This part holds the motor of a robot joint. Its datum, z = 0, is the face that bears on a ledge in the housing; z points through the ledge's Ø120 opening.

- It is clamped to the ledge, together with the gear, by twelve M5 screws on Ø132, with a Ø3 dowel at 15°. The gear's reaction, 430 Nm, passes through this clamped stack. The bore there is Ø142.
- Front bearing shield: bears at z = -4, with a Ø104.04 pilot 2 mm long.
- Stator: Ø104, z = 10 to 40; winding to z = 47. Its leads, up to 3.8 mm thick, leave at 0°.
- Rear bearing: Ø47 × 7, from z = 48.5, free to slide, with a wave spring of 1.2 mm fitted height behind it.
- Brake: Ø96, on a face at z = 58, three M4 screws on Ø84 at 90°, 210° and 330°.
- Encoder mount: its Ø108 skirt slides on from behind, down to z = 52.5.

The motor's heat must reach the housing. 2,000 a year.

Stator and bearing must share an axis and the motor's heat must get out, so I turn the can from 6061-T6 in one piece, with both seats bored from the open front.

A Ø142 flange, 4 mm thick, is clamped in the stack. Each screw's share of the reaction is 430 / (0.066 × 12) = 543 N, carried by friction between the faces. The body is Ø112: a 4 mm wall round the stator, and 4 mm clear of the opening. The stator is bonded into a Ø104.06 bore, which also gives it a close path for heat.

The end wall is 9.5 mm thick. It holds the bearing's seat, bored 0.02 mm over size so that the ring can slide, and a 1.3 mm lip for the spring to push against. The brake's M4 threads go right through the wall, and a recess 1.5 mm deep centres the brake.

Outside, a step centres the encoder mount. A milled slot, 14 mm wide, sinks the leads below the surface, so that the ledge can't rub them when the motor is slid in.

CAD program (FreeCAD, mm):

```python
"""Large motor can, drawn in the joint's frame: the face that bears on the ledge, the brief's z = 0, lies at z = -32 here. z points the same way."""

import math
import FreeCAD as App
import Part
from FreeCAD import Vector

LEAD = 0.5
SLIP = 0.05
CLOSE = 0.02
BOND = 0.06  # play of a bonded seat
CIRCLE = 12  # screws in each circle of a gear
BRAKE_ANGLES = (90, 210, 330)
DOWEL_ANGLE = 15
DOWEL_CLEAR = 3.2  # a gear's dowels only clock it: pilots centre it, and its screws carry the torque
PILOT = 1.5
BEARING_WIDTH = 7
SPRING_ROOM = 1.2
SPRING_LAND = 3.5
STATOR_TOP, CAN_FLOOR, CAN_TOP, SKIRT_FOOT, LEADS_AT = 15, 16.5, 26, 20.5, 15.5  # heights over the port's axis
MOUNT_HEIGHT, SKIRT_WALL = 16.5, 2  # the encoder mount; heights over the brake
METRIC = {5: dict(clear=5.5)}


class Size:
    """A joint size. Its frame: z along the axis from output to cap, x out of the side port, the origin where they cross."""

    def __init__(self, out, gear_d, spline_width, ring_width, hat_thick, outer_circle, gear_screw, brake_screw, plate,
                 stator_d, end_turn, can_d, leads_slot, rear, brake_d, brake_height, brake_r):
        self.gear_d = gear_d
        self.outer_circle = outer_circle
        self.gear_screw = gear_screw
        self.brake_screw = brake_screw
        self.stator_d = stator_d
        self.can_d = can_d
        self.leads_slot = leads_slot
        self.rear = rear
        self.brake_d = brake_d
        self.brake_r = brake_r
        self.gear_face = 3 - out
        self.ring_face = self.gear_face + spline_width
        self.hat_face = self.ring_face + ring_width
        self.shield_face = self.hat_face + hat_thick
        self.can_face = self.shield_face + plate
        self.shoulder = self.can_face + plate
        self.core_top = STATOR_TOP - end_turn
        self.leads_floor = stator_d / 2 - 3.5
        self.brake_top = CAN_TOP + brake_height
        self.board_at = self.brake_top + MOUNT_HEIGHT


LARGE = Size(
    out=87,
    gear_d=142, spline_width=20, ring_width=21, hat_thick=3, outer_circle=132,
    gear_screw=(5, 40), brake_screw=(4, 35), plate=4,
    stator_d=104, end_turn=7, can_d=112, leads_slot=14, rear=(35, 47, "6807"),
    brake_d=96, brake_height=22, brake_r=42)


def polar(r, angle, z=0):
    return Vector(r * math.cos(math.radians(angle)), r * math.sin(math.radians(angle)), z)


def spots(r, angles, z=0):
    return [polar(r, a, z) for a in angles]


def circle_angles(count=CIRCLE, start=0):
    return [start + k * 360 / count for k in range(count)]


def chamfered(corners):
    """An outline of (radius, height) corners; a third number breaks that corner."""
    points = []
    for before, corner, after in zip([corners[-1], *corners], corners, [*corners[1:], corners[0]]):
        here = Vector(corner[0], 0, corner[1])
        if len(corner) > 2:
            for other in (before, after):
                points.append(here + (Vector(other[0], 0, other[1]) - here).normalize() * corner[2])
        else:
            points.append(here)
    return points


def turned(corners):
    """The solid of revolution about Z of such an outline."""
    points = chamfered(corners)
    face = Part.Face(Part.makePolygon(points + [points[0]]))
    return face.revolve(Vector(0, 0, 0), Vector(0, 0, 1), 360)


def gear_holes(j, z0, z1):
    """Clearance for the gear's screws and its dowel."""
    screws = [Part.makeCylinder(METRIC[j.gear_screw[0]]["clear"] / 2, z1 - z0, spot) for spot in spots(j.outer_circle / 2, circle_angles(), z0)]
    return [*screws, Part.makeCylinder(DOWEL_CLEAR / 2, z1 - z0, polar(j.outer_circle / 2, DOWEL_ANGLE, z0))]


def can_outline(j):
    """The rear bearing floats in it, against a wave spring."""
    rim, seat, lip, pilot = (j.gear_d - SLIP) / 2, (j.stator_d + BOND) / 2, j.rear[1] / 2 - SPRING_LAND, (j.brake_d + 2 * SLIP) / 2
    bearing, spring_top, step = (j.rear[1] + CLOSE) / 2, CAN_FLOOR + BEARING_WIDTH + SPRING_ROOM, (j.can_d - CLOSE) / 2 - SKIRT_WALL
    return [(seat, j.can_face, LEAD), (rim, j.can_face, 0.3), (rim, j.shoulder, LEAD), (j.can_d / 2, j.shoulder), (j.can_d / 2, SKIRT_FOOT - 0.5), (step, SKIRT_FOOT - 0.5),
            (step, CAN_TOP + PILOT, LEAD), (pilot, CAN_TOP + PILOT, LEAD), (pilot, CAN_TOP), (lip, CAN_TOP), (lip, spring_top), (bearing, spring_top),
            (bearing, CAN_FLOOR, LEAD), (seat - 1.5, CAN_FLOOR), (seat - 1.5, j.core_top), (seat, j.core_top)]


def leads_slot(j):
    """The motor's leads rise in it, sunk below the outside of can and mount, so that they pass the housing's ledge untouched."""
    x, r = j.leads_floor, j.leads_slot / 2
    a, b = Vector(x, -r, LEADS_AT), Vector(x, r, LEADS_AT)
    c, d = Vector(x, r, j.board_at), Vector(x, -r, j.board_at)
    outline = Part.Wire([
        Part.Arc(a, Vector(x, 0, LEADS_AT - r), b).toShape(),
        Part.LineSegment(b, c).toShape(),
        Part.Arc(c, Vector(x, 0, j.board_at + r), d).toShape(),
        Part.LineSegment(d, a).toShape(),
    ])
    return Part.Face(outline).extrude(Vector(j.can_d / 2, 0, 0))


j = LARGE

part = turned(can_outline(j))
part = part.cut(gear_holes(j, j.can_face, j.shoulder))
part = part.cut([Part.makeCylinder(j.brake_screw[0] / 2, CAN_TOP - CAN_FLOOR, spot) for spot in spots(j.brake_r, BRAKE_ANGLES, CAN_FLOOR)])
part = part.cut(leads_slot(j))

result = part.removeSplitter()
Part.show(result)
```
